Inside a robot's turning column, the free end of a lift screw spins next to cables. Something must keep the two apart.

Datum: the underside of the screw's nut; distances run downward along the screw's axis.
- Screw: Ø8 mm, up to 2,400 rpm. Its end moves between about 6 mm and 150 mm. The nut floats 0.25 mm sideways each way, and the screw with it.
- Holder: an aluminium post with an Ø11 mm bore from 0 to 11 mm. It is the only place to fix the guard.
- Around it: a tube with a bore of 21 mm, from 42 to 137 mm. Four leads, the thickest Ø3.5 mm, run in the space between and slide on the guard as the column turns by ±170°.
- The leads must be kept off the screw's end at its lowest point too.
- No load but the leads' light pressure. Dry.
- 100 a year.

The space decides this one. The screw takes 8 mm and the leads need 3.5 mm each side inside a 21 mm bore, so a thin, straight tube is the obvious form. I use drawn 6061 tube, sawn to length and ground outside to 10.96 mm, which leaves 0.04 mm in the post's bore for a bonded joint. The ground surface is also kind to the sliding leads.

The bore is 9 mm: 0.5 mm clear of a centred screw all round, and 0.25 mm when the nut has floated fully to one side, with a wall of about 1 mm. Outside, 5 mm remains for the leads.

The joint alone does not set the tube true enough: 0.04 mm of play over 10 mm lets the lower end stand 0.6 mm off the axis, and the screw would rub. A jig must hold that end within 0.1 mm of the post's axis until the adhesive has set.

It is 163 mm long. The top stops 1 mm below the nut, so 10 mm sits in the post. The lower end is at 164 mm, 14 mm past the screw's lowest point, so a slack lead cannot slip under it. Left square from the saw, that end would chafe the leads, so its outer edge is rounded to 0.4 mm after grinding.

The model, in CadQuery:

```python
"""Screw guard. Its z axis points up along the screw's axis, and the nut's underside is at z = 322."""

import cadquery as cq

GUARD_D = 11
GUARD_Z = (158, 321)
FIT = 0.04


def sleeve(outside, bore, z0, z1):
    return (
        cq.Workplane("XY", origin=(0, 0, z0))
        .circle(outside / 2)
        .circle(bore / 2)
        .extrude(z1 - z0)
    )


def make_screw_guard():
    guard = sleeve(GUARD_D - FIT, GUARD_D - 2, *GUARD_Z)
    # the lower end's outer edge, which the leads touch
    return guard.faces("<Z").edges(cq.selectors.RadiusNthSelector(-1)).fillet(0.4)


result = make_screw_guard()
```
